Keep mud off the cable ends of a clutch and hot-start control. Datum: pivot axis and clutch lever's middle plane.

The bracket's tower reaches x 22.5, y 35, z 26, its deck z −8. As far out as x −27, the levers stay behind y 36, the clutch lever within z ±5.5 and the hot-start lever between z 17.5 and 26; they swing toward the rider by 40° and 18°. A nose, 20 mm in diameter, runs along the clutch cable (27.5 mm ahead of the pivot, 6° to x) to 42 mm out. It has an open slit in front and a spring channel on top, with a screw head up to z 17. The hot-start cable, 5 mm housing, runs parallel at z 21.5. An 11 mm boss for a screw leaves the tower at −4° to x; its axis, at z 0, passes 10.5 mm ahead of the pivot and is 8.9 mm ahead at the tower's face.

A peg at x 13.5, y 27.5 can hold the part: 4.2 mm neck from z 26.3 to 27.9, 5.6 mm head up to z 29.3. It must come off by hand, with the wider cable adjuster left in the nose. 20,000 a year.

EPDM stands weather and stretches over the peg. It is pressed and cured in a mould that parts through both cables' axes.

The boot is a hood over the front of tower and levers, with a 1.5 mm wall and 0.3 mm of room, open toward the rider so that both levers can swing. A flap runs between them.

A sleeve with a 3.7 mm wall wraps the nose, 0.2 mm tight a side, and closes its slit and channel; a blister clears the screw head. The adjuster blocks the nose's end, so the sleeve can't slide off. I split it along the underside, where least mud falls in, and open the boss's hole downward as well. The boot then unwraps from the bracket.

A button snaps over the peg's head. A spout with a 5 mm hole fits the hot-start cable. It isn't split, so to take the boot right away, that cable must be unhooked and drawn out of it. Beads along the upper free edges stop them from tearing. The mould will leave some flash there to trim.

CAD program (CadQuery, mm):

```python
"""Boot."""

import math

import cadquery as cq

DECK_Z = 8
LEFT_X = 8.7
RIGHT_X = 22.5
TOWER_Z = 26
RAMP = [(5.5, 19), (17, TOWER_Z)]  # y, z of the tower's two creases
PEG_AT, PEG_R, PEG_H, NECK_R = (13.5, 27.5), 2.8, 3.3, 2.1  # the boot buttons over its head
CABLE_ANGLE, CABLE_Y, HOT_CABLE_Z = 6, 27.5, 21.5
NOSE_R = 10
NOSE_X = 42
CHANNEL_W = 7.6
HOT_SLIT_W = 1.6
HEAD_Z = 5.5
REACH_ANGLE = -4
REACH_Y = 10.5
REACH_BOSS_R = 5.5
BOOT_WALL, BOOT_ROOM, BOOT_Y, BEAD_R = 1.5, 0.3, 36.3, 1.1
SLEEVE_WALL, SPOUT_R, SPOUT_X, BUTTON_R, BUTTON_Z = 3.5, 5, 33.5, 4.3, 31
SLEEVE_STRETCH, BUTTON_STRETCH = 0.2, 0.1  # a side
SPLIT_W, SPLIT_X, KEYHOLE_W, BLISTER_X = 1, 20, 8, 29.5  # it is split underneath, and unwraps with the adjuster in place
HOOD_RIM = [(-9, 37.4), (-3.5, 15), (8, 13.5)]
FLAP_RIM = [(-27.5, 37.4), (-7.5, 18.5), (6, 18.5)]
TRAY_RIM = [(-27.5, 37.4), (-8, 26), (6, 18)]
CABLE = cq.Location((0, 0, 0), (0, 0, 1), CABLE_ANGLE) * cq.Location((0, CABLE_Y, 0))
REACH = cq.Location((0, 0, 0), (0, 0, 1), REACH_ANGLE) * cq.Location((0, REACH_Y, 0))
ALONG_X = cq.Location((0, 0, 0), (0, 1, 0), 90)
PEG = cq.Location((*PEG_AT, 0))
NECK_Z, NECK_W = TOWER_Z + BOOT_ROOM, HOT_SLIT_W


def rounded(points, radii, close=False):
    """A wire through the points, with a radius (or 0) at each."""
    points = [cq.Vector(*p) for p in points]
    count = len(points)
    corners = []  # start, middle and end of each rounding
    for i, (p, r) in enumerate(zip(points, radii)):
        if r:
            back = (points[i - 1] - p).normalized()
            ahead = (points[(i + 1) % count] - p).normalized()
            half = back.getAngle(ahead) / 2
            inward = (back + ahead).normalized()
            reach = r / math.tan(half)
            corners.append((p + back * reach, p + inward * (r / math.sin(half) - r), p + ahead * reach))
        else:
            corners.append((p, p, p))
    edges = []
    for i, (start, middle, end) in enumerate(corners):
        if radii[i]:
            edges.append(cq.Edge.makeThreePointArc(start, middle, end))
        if close or i < count - 1:
            edges.append(cq.Edge.makeLine(end, corners[(i + 1) % count][0]))
    return cq.Wire.assembleEdges(edges)


def outline(workplane, *corners):
    """A closed profile on the workplane from its corners: (x, y) or (x, y, radius)."""
    wire = rounded([c[:2] for c in corners], [c[2] if len(c) > 2 else 0 for c in corners], close=True)
    return workplane.newObject([wire.moved(workplane.plane.location)]).toPending()


def turned(*corners):
    """A round body about z from its corners: (r, z) or (r, z, radius)."""
    return outline(cq.Workplane("XZ"), *corners).revolve(360, (0, 0, 0), (0, 1, 0)).val()


def nose(grown, end):
    """The perch's nose along the cable, or the boot's sleeve round it."""
    body = turned((0, 13 - grown), (5.5 + grown, 13 - grown), (8 + grown, 15 - grown, 3), (NOSE_R + grown, 21, 5), (NOSE_R + grown, end), (0, end))
    return body.moved(CABLE * ALONG_X)


def boot_form(wall):
    """The room for levers and perch, or, grown by wall, the boot's outside."""
    front, low = BOOT_Y + wall, -DECK_Z - BOOT_ROOM - wall
    tower, head = [
        outline(
            cq.Workplane("YZ", origin=(x0, 0, 0)),
            (-12, low),
            (front, low, 2 + wall),
            (front, z + BOOT_ROOM + wall, r + wall),
            (-12, z + BOOT_ROOM + wall),
        ).extrude(x1 - x0)
        for x0, x1, z, r in ((-12, RIGHT_X + BOOT_ROOM + wall, TOWER_Z, 4.5), (-33, -12, HEAD_Z, 1.8))
    ]
    return tower.union(head).faces(">X").edges("not <Y").fillet(0.8 + wall).val()


def blister(wall, top):
    """The web from the boot's sleeve up to its spout, or the room in it for the detent's screw."""
    width = CHANNEL_W + 2 * wall
    web = (
        cq.Workplane("YZ", origin=(20, 0, 0))
        .center(0, top / 2)
        .slot2D(top + width, width, 90)
        .extrude(BLISTER_X + wall - 20)
        .faces(">X")
        .edges()
        .fillet(0.6 + wall)
    )
    return web.val().moved(CABLE)


def bead(r, points, radii):
    path = rounded(points, [0, *radii, 0])
    start = cq.Plane(origin=points[0], normal=cq.Vector(*points[1]) - cq.Vector(*points[0]))
    return cq.Workplane(start).circle(r).sweep(path, transition="transformed")


flap, hood = HEAD_Z + BOOT_ROOM + BOOT_WALL, TOWER_Z + BOOT_ROOM + BOOT_WALL
boot = cq.Workplane(obj=boot_form(BOOT_WALL)).union(nose(SLEEVE_WALL, NOSE_X))
# Spout for the hot-start cable, whose ridge runs back to the button
spout = turned((0, 16), (7, 16), (7.3, 24, 4), (SPOUT_R + 0.6, 28.5, 3), (SPOUT_R, SPOUT_X, 2), (0, SPOUT_X))
boot = boot.union(spout.moved(CABLE * cq.Location((0, 0, HOT_CABLE_Z)) * ALONG_X))
button = turned((0, TOWER_Z), (BUTTON_R, TOWER_Z), (BUTTON_R, BUTTON_Z, 1.8), (0, BUTTON_Z))
boot = boot.union(button.moved(PEG))
boot = boot.union(blister(BOOT_WALL, HOT_CABLE_Z - 2))
boot = boot.cut(boot_form(0)).cut(nose(-SLEEVE_STRETCH, NOSE_X)).cut(blister(0, HOT_CABLE_Z))
# The flap runs on between the two levers
boot = boot.union(
    cq.Workplane("XY", origin=(-12, 0, flap - BOOT_WALL))
    .box(12 + LEFT_X - BOOT_ROOM, BOOT_Y + 0.5, BOOT_WALL, centered=False)
)
# Open toward the rider
for rim, z0, z1 in ((TRAY_RIM, -20, 0), (FLAP_RIM, 0, flap), (HOOD_RIM, flap, 40)):
    opening = outline(
        cq.Workplane("XY", origin=(0, 0, z0)),
        (-40, -20),
        (RIGHT_X - 1, -20),
        (RIGHT_X - 1, 17.5),
        (10, 15),
        *rim[::-1],
        (rim[0][0], 45),
        (-40, 45),
    )
    boot = boot.cut(opening.extrude(z1 - z0))
edge = [(RAMP[1][0], hood - 0.5), (RAMP[0][0] - 0.5, RAMP[0][1] + 1.2), (-7, DECK_Z + 1)]
side = outline(
    cq.Workplane("YZ", origin=(RIGHT_X - 2, 0, 0)),
    (-20, -20),
    (4, -20),
    (-7, 0),
    *edge[::-1],
    (RAMP[1][0], 40),
    (-20, 40),
)
boot = boot.cut(side.extrude(10))
# Beads along the free edges
boot = boot.union(bead(BEAD_R, [(*HOOD_RIM[0], flap - 1), *[(*p, hood - 0.2) for p in HOOD_RIM]], [5, 5]))
boot = boot.union(bead(BEAD_R, [(*FLAP_RIM[0], -6), *[(*p, flap - 0.2) for p in FLAP_RIM]], [3, 5]))
boot = boot.union(bead(1.7, [(x, *p) for x, p in zip((22.5, 22.8, 23.6), edge)], [4]))
# Holes for the peg, the hot-start cable and the reach screw's boss
head, r = NECK_Z + NECK_W, NECK_R - BUTTON_STRETCH
peg_hole = turned((0, TOWER_Z), (r, TOWER_Z), (r, head), (PEG_R, head), (PEG_R, TOWER_Z + PEG_H + 0.2, 0.8), (0, TOWER_Z + PEG_H + 0.2))
boot = boot.cut(peg_hole.moved(PEG))
cable_hole = cq.Workplane("YZ", origin=(20, 0, HOT_CABLE_Z)).circle(2.5).extrude(20)
boot = boot.cut(cable_hole.val().moved(CABLE))
boss_hole = cq.Workplane("YZ", origin=(18, 0, 0)).circle(REACH_BOSS_R).extrude(10)
boot = boot.cut(boss_hole.val().moved(REACH))
# The split runs along the sleeve's underside and out through the tray; the boss's hole opens downward
w = SPLIT_W / 2
split = outline(
    cq.Workplane("XY", origin=(0, 0, -3)),
    (NOSE_X + 1, w),
    (SPLIT_X - w, w, 3 + w),
    (SPLIT_X - w, -15),
    (SPLIT_X + w, -15),
    (SPLIT_X + w, -w, 3 - w),
    (NOSE_X + 1, -w),
).extrude(-12)
boot = boot.cut(split.val().moved(CABLE))
keyhole = cq.Workplane("XY", origin=(RIGHT_X, 0, -3)).rect(10, KEYHOLE_W).extrude(-12)
boot = boot.cut(keyhole.val().moved(REACH))

result = boot
```
